Joins a laser scanner's holder to its focus slide, which moves 30 mm each way.

- Datum: the plane of the guide blocks' tops; y across and z along the motion, from the ball screw's axis and the nut's middle.
- Four blocks, 34 x 61.4 mm, at y ±75, z ±40. Each has M4 threads 26 x 26 apart, 5 deep.
- Behind the plane: nut housing, 80 mm across and 30 along, M5 threads at y ±30, z 0.
- In front: holder, y 10 to 50, z ±50. M6 threads at y 30, z ±22; 5 mm dowels at y 30, z ±40.
- Fixed pedestals end 2 mm behind the plane; one at z 142 stands 6 mm proud of it.
- Load: 720 N thrust along z; 7 kg of optics, 82 mm in front.
- The holder must go back on in the same place.
- 20 a year.

Guides, screw and optics all meet here, so both faces must be flat and parallel. I mill it from 6061 tooling plate, which starts flat, and anodise it.

It is 205 x 150 x 12 mm and covers all four blocks. At the end of the stroke it reaches z 105, 37 mm short of the pedestal that stands proud, and it passes over the others with 2 mm to spare. The back therefore has to stay free of screw heads: all are sunk.

- 16 M4 screws go in from the front. Their heads sink 4.4 mm, so M4 x 12 reaches 4.4 mm into the 5 mm threads.
- Two M5 screws hold the nut housing, also from the front. The holder covers one of them, so the housing goes on first.
- Two M6 screws come from behind into the holder, their counterbores 1.5 mm clear of the housing.

Two 5 mm dowel holes are reamed together with the holder, so it returns to its place after service.

The model, in build123d:

```python
"""Focus plate. x points to the front, and the plane of the guide blocks' tops lies at x 58; y and z are the brief's."""

import math
from collections import namedtuple
from build123d import *

Guide = namedtuple("Guide", "width high waist pitch hole head sink top gap wide long steel bx by thread deep")
Holes = namedtuple("Holes", "points way d depth pitch blind head sink cone ream", defaults=(0, False, 0, 0, 0, False))
RIGHT = (1, 0, 0)
LEFT = (-1, 0, 0)
IN = (0, 0, -1)
PITCH = {3: 0.5, 4: 0.7, 5: 0.8, 6: 1, 8: 1.25, 10: 1.5, 12: 1.75, 20: 2.5}  # ISO 261
CLEARANCE = {3: 3.4, 4: 4.5, 5: 5.5, 6: 6.6, 8: 9, 10: 11, 12: 13.5}  # ISO 273
CAP_HEAD = {3: (5.5, 2.5), 4: (7, 3), 5: (8.5, 4), 6: (10, 5), 8: (13, 6), 10: (16, 8), 12: (18, 10)}  # ISO 4762: head, key
RUN_OUT = 3  # pitches of drilled hole under a blind thread
SMALL_DOWEL = (5, 16)


def pair(half, middle=0):
    return [middle - half, middle + half]


def grid(xs, ys, zs):
    xs, ys, zs = (v if isinstance(v, (list, tuple)) else [v] for v in (xs, ys, zs))
    return [(x, y, z) for x in xs for y in ys for z in zs]


def clear(m, points, way, depth):
    return Holes(points, way, CLEARANCE[m], depth)


def sunk(m, points, way, depth):
    return Holes(points, way, CLEARANCE[m], depth, head=CAP_HEAD[m][0] + 1, sink=m + 0.4)


def blind(m, points, way, depth):
    return Holes(points, way, m, depth, PITCH[m], True)


def reamed(dowel, points, way, depth, blind=False):
    return Holes(points, way, dowel[0], depth, blind=blind, ream=True)


RAIL_15 = Guide(15, 15, 11, 60, 4.5, 7.5, 5.3, 28, 4.3, 34, 61.4, 39.4, 26, 26, 4, 5)
RISER_H = 30
Z_RAIL_HALF = 75
Z_BLOCK_HALF = 40
SCREW_X = 32
NUT_FLANGE_T = 10
NUT_CIRCLE = 38
FOCUS_X = RISER_H + RAIL_15.top
FOCUS_T, FOCUS_YS, FOCUS_L = 12, (-105, 100), 150
FOCUS_FACE = FOCUS_X + FOCUS_T
NUT_BLOCK = (50, 80, 30)
HOLDER_YS = (10, 50)
NUT_HOLES = clear(5, [(NUT_CIRCLE / 2 * math.sin(math.radians(a)), NUT_CIRCLE / 2 * math.cos(math.radians(a)), NUT_BLOCK[2] / 2 + NUT_FLANGE_T) for a in (0, 45, 135, 180, 225, 315)], IN, NUT_FLANGE_T)
NUT_BLOCK_HOLES = [blind(5, [(x, y, NUT_BLOCK[2] / 2) for x, y, _ in NUT_HOLES.points], IN, 12), blind(5, grid(FOCUS_X - SCREW_X, pair(30), 0), LEFT, 12)]
HOLDER_MID = sum(HOLDER_YS) / 2
FOCUS_HOLES = {
    "guide blocks": sunk(4, grid(FOCUS_FACE, [y for r in pair(Z_RAIL_HALF) for y in pair(RAIL_15.by / 2, r)], [z for b in pair(Z_BLOCK_HALF) for z in pair(RAIL_15.bx / 2, b)]), LEFT, FOCUS_T),
    "nut block": sunk(5, [(FOCUS_FACE, y, z) for _, y, z in NUT_BLOCK_HOLES[1].points], LEFT, FOCUS_T),
    "holder": sunk(6, grid(FOCUS_X, HOLDER_MID, pair(22)), RIGHT, FOCUS_T),
    "dowels": reamed(SMALL_DOWEL, grid(FOCUS_FACE, HOLDER_MID, pair(40)), LEFT, FOCUS_T)}
CUT = Mode.SUBTRACT
SINKING = (Align.CENTER, Align.CENTER, Align.MAX)
ACROSS = {"X": Plane.YZ, "Y": Plane.ZX, "Z": Plane.XY}


def facing(point, way):
    return Plane(origin=point, z_dir=way).location


def draw(sketch, start, end, axis="Z", mode=Mode.ADD):
    extrude(ACROSS[axis].offset(start) * sketch, amount=end - start, dir=ACROSS[axis].z_dir, mode=mode)


def drill(*patterns):
    for holes in patterns:
        with Locations(*[facing(point, -Vector(holes.way)) for point in holes.points]):
            Cylinder(holes.d / 2, holes.depth, align=SINKING, mode=CUT)
            if holes.head:
                Cylinder(holes.head / 2, holes.sink, align=SINKING, mode=CUT)
            if holes.cone:
                Cone(holes.d / 2, holes.cone / 2, (holes.cone - holes.d) / 2, align=SINKING, mode=CUT)
            if holes.blind:
                Cylinder((holes.d - holes.pitch) / 2, holes.depth + RUN_OUT * holes.pitch, align=SINKING, mode=CUT)


def rounded(xs, ys, r, turn=0):
    with BuildSketch() as outline:
        with Locations((sum(xs) / 2, sum(ys) / 2)):
            RectangleRounded(abs(xs[1] - xs[0]), abs(ys[1] - ys[0]), r, rotation=turn)
    return outline.sketch


with BuildPart() as plate:
    draw(rounded(FOCUS_YS, pair(FOCUS_L / 2), 5), FOCUS_X, FOCUS_FACE, "X")
    drill(*FOCUS_HOLES.values())

result = plate.part
```
